- First reduction after the motor in a small servo, and the fastest gear on a pin: 2,900 rpm, both ways.
- Datum: top of the fixed boss under it, z up. The boss is 4.2 across and holds a 1.5 mm steel pin.
- Motor pinion: 10 teeth, module 0.3, 20°, shift +0.4, backlash taken off; axis 8.85 away, z -0.8 to 1.2.
- Driven wheel: 52 teeth, module 0.3, 20°, shift -0.35; axis 9.45 away, z 1.4 to 2.6. Backlash 0.06. Its underside has moulding gate marks, so wheels passing below it need at least 0.5 mm.
- Another gear turns on the same pin from z 2.9 up.
- 0.013 N m at stall; light grease.
- 200,000 a year.

At 2,900 rpm the gear needs low friction, and at stall its pinion needs strength too. Acetal on a greased steel pin gives the first, and one moulding carries both rows of teeth.

- The wheel has 2 x 8.85/0.3 - 10 = 49 teeth. The pinion has 2 x 9.45/0.3 - 52 = 11 teeth, shifted by +0.35, which leaves 0.6 mm between tooth root and bore.
- At stall one pinion tooth may carry the whole load: 7.6 N across it, 0.29 mm above a root 0.53 mm thick, over the driven wheel's 1.2 mm. That bends it at 6 x 7.6 x 0.29/(1.2 x 0.53²) = 39 MPa. Acetal yields at 65 MPa, but at 45 MPa when 60 °C warm, so a warm pinion holds with little to spare.
- The wheel is 1 mm thick and set 0.5 mm lower than the bearing face, round the boss. There it runs near the middle of the motor pinion and passes 0.8 mm under the driven wheel's gate marks. Set level with the bearing face, it would pass only 0.3 mm under them.
- A 5 mm recess below makes room for the boss, and a 7 mm collar above, 0.2 mm high, thickens the web there from 0.5 to 0.7 mm. At stall that web shears round the pinion's root at 13/(2π x 1.38² x 0.7) = 1.6 MPa, which is little for acetal.
- The collar too passes under the driven wheel's rim, from 9.45 - 3.5 = 5.95 mm off that wheel's axis outward. Its top lies 0.8 mm above the datum, so it has 1.4 - 0.8 = 0.6 mm of room there, and still the 0.5 mm asked for under gate marks when the gear rises by its 0.1 mm of play. A collar 0.5 mm high would restore the full 1 mm of web, but would pass only 0.3 mm under the marks, 0.2 mm too close.
- The bore is 1.55 mm over 2.7 mm. The gear has 0.1 mm of play at each end.

CAD program (CadQuery, mm):

```python
"""Gear 1. Its origin lies in the bearing face, which runs 0.1 mm above the top of the fixed boss."""

import math
import cadquery as cq

DRAFT = 0.5  # degrees; the sides of collar and recess slope by ten times this
LEAD_IN = 0.3
EDGE_R = 0.2
MESH_1 = (0.3, 10, 49, 0.4, 0.06)  # motor to gear 1
MESH_2 = (0.3, 11, 52, 0.35, 0.06)  # gear 1 to gear 2
PRESSURE_ANGLE = 20
ROOT_ROUND = 0.4  # height of the full round between two teeth, in modules
GEAR_1_FACE = 1
GEAR_1_H = 2.7
WEB_D, WEB_BORE, WHEEL_DROP = 7, 5, 0.5  # gear 1 is dished round its boss, so that its wheel clears the gates of gear 2
WEB_TOP = 0.7  # top of the collar, which clears those gates by 0.5 even when the gear rises by its play
PIN_BORE = 1.55  # of the gears, as moulded


def level(z):
    return cq.Workplane("XY", origin=(0, 0, z))


def rounded(d, z, amount, angle, radius):
    """A drafted boss or pocket whose far end is rounded into its walls."""
    return level(z).circle(d / 2).extrude(amount, taper=angle).faces(">Z").edges().fillet(radius)


def polar(r, angle):
    return r * math.cos(angle), r * math.sin(angle)


def tip_radius(module, teeth, shift):
    """Pinions that are shifted outward are topped, to keep a land on the tooth."""
    return module * (teeth / 2 + 1 + shift - 0.4 * max(shift, 0))


def teeth_sketch(module, teeth, shift, thin, first, z):
    """Involute teeth with round roots; the first tooth points along the angle first."""
    alpha = math.radians(PRESSURE_ANGLE)
    base = module * teeth / 2 * math.cos(alpha)
    root, tip = module * (teeth / 2 - 1.25 + shift), tip_radius(module, teeth, shift)
    foot = root + ROOT_ROUND * module
    start = max(base, foot)

    def half(r):
        roll = math.acos(min(base / r, 1))
        return (math.pi / 2 + 2 * shift * math.tan(alpha) - thin) / teeth + math.tan(alpha) - alpha - math.tan(roll) + roll

    radii = [start + (tip - start) * (k / 4) ** 1.5 for k in range(5)]
    pitch = 2 * math.pi / teeth
    sketch = level(z).moveTo(*polar(foot, math.radians(first) - half(foot)))
    for k in range(teeth):
        a = math.radians(first) + k * pitch
        if start > foot:
            sketch = sketch.lineTo(*polar(start, a - half(start)))
        sketch = (
            sketch.spline([polar(r, a - half(r)) for r in radii[1:]], includeCurrent=True)
            .threePointArc(polar(tip, a), polar(tip, a + half(tip)))
            .spline([polar(r, a + half(r)) for r in radii[-2::-1]], includeCurrent=True)
        )
        if start > foot:
            sketch = sketch.lineTo(*polar(foot, a + half(foot)))
        sketch = sketch.threePointArc(polar(root, a + pitch / 2), polar(foot, a + pitch - half(foot)))
    return sketch.close()


def pinion(mesh, toward, z):
    """A tooth points toward the wheel. The backlash comes off the pinion, so that both are about as strong."""
    module, teeth, _, shift, backlash = mesh
    return teeth_sketch(module, teeth, shift, backlash / module, toward, z)


def wheel(mesh, toward, z):
    """A gap points toward the pinion."""
    module, _, teeth, shift, _ = mesh
    return teeth_sketch(module, teeth, -shift, 0, toward + 180 / teeth, z)


collar = rounded(WEB_D, GEAR_1_FACE - WHEEL_DROP, WEB_TOP - GEAR_1_FACE + WHEEL_DROP, 10 * DRAFT, EDGE_R / 2)
recess = rounded(WEB_BORE, -WHEEL_DROP, WHEEL_DROP, 10 * DRAFT, EDGE_R)
bore = level(0).circle(PIN_BORE / 2).extrude(GEAR_1_H)
lead_in = cq.Workplane(obj=cq.Solid.makeCone(PIN_BORE / 2 + LEAD_IN, PIN_BORE / 2, LEAD_IN))

result = (
    wheel(MESH_1, 0, -WHEEL_DROP)
    .extrude(GEAR_1_FACE)
    .union(collar)
    .cut(recess)
    .union(pinion(MESH_2, 0, WEB_TOP).extrude(GEAR_1_H - WEB_TOP))
    .cut(bore)
    .cut(lead_in)
)
```
